This joint links a ball launcher's fixed column to its tilting barrel, and sweeps. Balls of 40 to 40.6 mm pass through it. Origin: vertical sweep axis (z) and ball axis (x, forward).

- Column: bearings with 4.8 bore, 3.5 thick, inner faces at z = −26.1 and 26.55. Its side walls stand about 29 off centre at x = 0, and 27 at x = −30. The joint looks out through a window in its front wall, at x = 2 to 5, 52.6 high and about 60 wide.
- Drive: a 5 mm ball, sprung down with 6 to 11.5 N to z = 24.1, circles at radius 7 round x = −24. Sweep ±17°; a push on the head must free it at about 12 N, taken at the ball.
- Barrel: 50.2 wide over its ears, M3 pivot screws at x = 28, flat back 4 ahead of them, from which lips at the bore reach back 3 above and 5 below. It tilts 20° down to 30° up and must stop there. An M3 clamp screw sits 10 behind the left pivot.
- Head: 0.45 kg at x = 85.
- A stuck ball must be visible.
- 20,000 a year.

A stuck ball must show, so the yoke is moulded in clear polycarbonate, which is also tough enough for thin cheeks. It is a box 54.8 wide and 51 high with 2.4 walls; draft thins the cheeks to 1.9 at the pivots. The mould parts at its back, through both trunnions, and slides pierce the cheeks.

The trunnions are 4.6 across. Their thrust faces stand 52.2 apart and leave 0.45 of end play. The head loads each with only 0.45 × 9.81 × 85 / 56 = 6.7 N.

A lever reaches 34 back under the ball's circle. Its V groove has 45° flanks and takes the ball about 1 deep, as draft lowers the lever's top by 0.2 there, so an overload lifts the ball out. The lever is 34 wide. Pushed by hand past 17°, the yoke stops with a cheek on the column's front edge at 18 to 19°, just before the lever would meet the wall.

The left cheek has a 3.2 slot at radius 10 for the clamp. Roof and floor are cut so that the barrel's back meets them at 30° and 20°. A thin rib under the roof leads the ball down into the barrel.

CAD program (FreeCAD, mm):

```python
"""Yoke."""

import FreeCAD as App
import Part
from FreeCAD import Vector
from math import cos, radians, sin, tan

WAY = 43  # clear width of the channel
RIB_DRAFT = 0.5
YOKE_H = 25.5
PAN_X, CRANK_X, CRANK_R = 256, 232, 7
PLUNGER_BALL = 5
SWEEP_DEPTH, SWEEP_FLANK = 1.2, 45  # the ball drives the lever by a groove; it climbs out at about 12 N, or 0.08 N m on the gearbox, and finds it again within a turn
TRUNNION_D = 4.6
THRUST_D = 8
THRUST_T = 0.6
SHELF_T = 3.5
TILT_X, TILT_RANGE = 284, (-20, 30)
YOKE_HALF, YOKE_WALL = 27.4, 2.4
CHEEK_TIP_R, YOKE_MARK_D, YOKE_MARK_AT = 5.5, 5.5, (20, 18)
ROOF_RIB_X = (-13, 17.5)  # keeps the ball under the barrel's upper lip
LEVER_L, LEVER_HALF, HEEL_L, HEEL_HALF = 34, 17, 5, 4.5  # pushed by hand just past the sweep, a cheek stops on the column's front edge before the lever meets its side
LOCK_R = 10  # the brass knob stands this far behind the pivot
BARREL_X = (4, 23.6)


def prism(points, way):
    """A polygon extruded along a vector."""
    return Part.Face(Part.makePolygon(points + points[:1])).extrude(way)


def drafted_box(y0, y1, z0, z1, start, end):
    """A box along x. It narrows from start to end by the draft angle, and has its true size at x = 0."""
    slope = tan(radians(RIB_DRAFT)) * (1 if end > start else -1)
    low, high = min(start, end), max(start, end)
    a, b = low * slope, high * slope
    # The wedge tapers along its own y; the turn takes its x, y, z to z, x, y
    wedge = Part.makeWedge(z0 + a, low, y0 + a, y0 + b, z0 + b,
                           z1 - a, high, y1 - a, y1 - b, z1 - b)
    return wedge.rotated(Vector(0, 0, 0), Vector(1, 1, 1), 240)


def post(at, d, start, end, angle):
    """A round core pin along x that has the diameter d at its free end."""
    length = abs(end - start)
    root = d + 2 * length * tan(radians(angle))
    return Part.makeCone(root / 2, d / 2, length, Vector(start, *at), Vector(1 if end > start else -1, 0, 0))


def vee(x, surface, depth, flank):
    """The section of a groove in which a plunger's ball lies so deep under the surface, on flanks of that slope."""
    r, slope = PLUNGER_BALL / 2, tan(radians(flank))
    apex, floor, top = surface - depth + r - r / cos(radians(flank)), surface - depth - 0.25, surface + 0.5
    return [Vector(x, way * (z - apex) / slope, z) for way, z in ((1, floor), (1, top), (-1, top), (-1, floor))]


def yoke_box(inset, start, end):
    """The yoke's tube along x; its inside widens toward the front."""
    return drafted_box(inset - YOKE_HALF, YOKE_HALF - inset, inset - YOKE_H, YOKE_H - inset, start, end)


def cheek_holes():
    """The pivot's hole, and on the left the slot for the tilt knob, a little longer than the range."""
    pivot, r = TILT_X - PAN_X, 1.6
    first, last = radians(180 + TILT_RANGE[0] - 2), radians(180 + TILT_RANGE[1] + 2)
    middle = (first + last) / 2

    def at(radius, angle, ahead=0):
        return Vector(pivot + radius * cos(angle) - ahead * sin(angle), 20, radius * sin(angle) + ahead * cos(angle))

    slot = Part.Wire([
        Part.Arc(at(LOCK_R + r, first), at(LOCK_R + r, middle), at(LOCK_R + r, last)).toShape(),
        Part.Arc(at(LOCK_R + r, last), at(LOCK_R, last, r), at(LOCK_R - r, last)).toShape(),
        Part.Arc(at(LOCK_R - r, last), at(LOCK_R - r, middle), at(LOCK_R - r, first)).toShape(),
        Part.Arc(at(LOCK_R - r, first), at(LOCK_R, first, -r), at(LOCK_R + r, first)).toShape(),
    ])
    return [
        Part.makeCylinder(r, 60, Vector(pivot, -30, 0), Vector(0, 1, 0)),
        Part.Face(slot).extrude(Vector(0, 10, 0)),
    ]


def lever_groove():
    start, end = -LEVER_L - 1, CRANK_X - PAN_X + CRANK_R + PLUNGER_BALL / 2 + 0.5
    return prism(vee(start, YOKE_H, SWEEP_DEPTH, SWEEP_FLANK), Vector(end - start, 0, 0))


def tilt_stop(z):
    """Where the barrel's back meets the yoke's roof or floor at that end of the tilt."""
    angle = radians(TILT_RANGE[z > 0])
    return TILT_X - PAN_X + (BARREL_X[0] - z * sin(angle)) / cos(angle), z


pivot, outer, inner = TILT_X - PAN_X, YOKE_H + 1, YOKE_H - YOKE_WALL
tip = pivot + CHEEK_TIP_R + 2.2
side = [(-1, -outer), tilt_stop(-outer), tilt_stop(-inner), (tip, 0), tilt_stop(inner), tilt_stop(outer), (-1, outer)]
profile = prism([Vector(x, -40, z) for x, z in side], Vector(0, 80, 0))
profile = profile.makeFillet(12, [e for e in profile.Edges if e.CenterOfMass.x > tip - 0.1])

yoke = yoke_box(0, 0, 40).cut(yoke_box(YOKE_WALL, 40, YOKE_WALL))
yoke = yoke.common(profile)
yoke = yoke.cut(post((0, 0), WAY + 1, -1, YOKE_WALL, 8))
# Round marks in the corners of the back, where the ejectors bear
for u in (-1, 1):
    for v in (-1, 1):
        yoke = yoke.cut(post((u * YOKE_MARK_AT[0], v * YOKE_MARK_AT[1]), YOKE_MARK_D, YOKE_WALL + 1, YOKE_WALL - 0.3, 5))

# The grooved lever and the two trunnions
added = [
    drafted_box(-LEVER_HALF, LEVER_HALF, YOKE_H - YOKE_WALL - 0.5, YOKE_H, 0, -LEVER_L),
    drafted_box(-HEEL_HALF, HEEL_HALF, -YOKE_H, -inner, 0, -HEEL_L),
]
for way in (1, -1):
    for d, length in ((THRUST_D, 0), (TRUNNION_D, SHELF_T + 0.3)):
        added.append(Part.makeCylinder(d / 2, 1 + THRUST_T + length, Vector(0, 0, way * (YOKE_H - 1)), Vector(0, 0, way)))

# A rib under lever and roof leads the ball down through the window
rear, front = ROOF_RIB_X
ramp = [(rear, inner + 0.2), (YOKE_WALL, WAY / 2), (front, WAY / 2 + 0.15), (front, inner + 1), (rear, inner + 1)]
plan = [(rear, -0.7), (YOKE_WALL, -0.85), (front, -0.7), (front, 0.7), (YOKE_WALL, 0.85), (rear, 0.7)]
rib = prism([Vector(x, -1, z) for x, z in ramp], Vector(0, 2, 0))
added.append(rib.common(prism([Vector(x, y, 0) for x, y in plan], Vector(0, 0, YOKE_H))))

for solid in added:
    yoke = yoke.fuse(solid)
yoke = yoke.removeSplitter()
for solid in [lever_groove()] + cheek_holes():
    yoke = yoke.cut(solid)

result = yoke.removeSplitter()
Part.show(result)
```
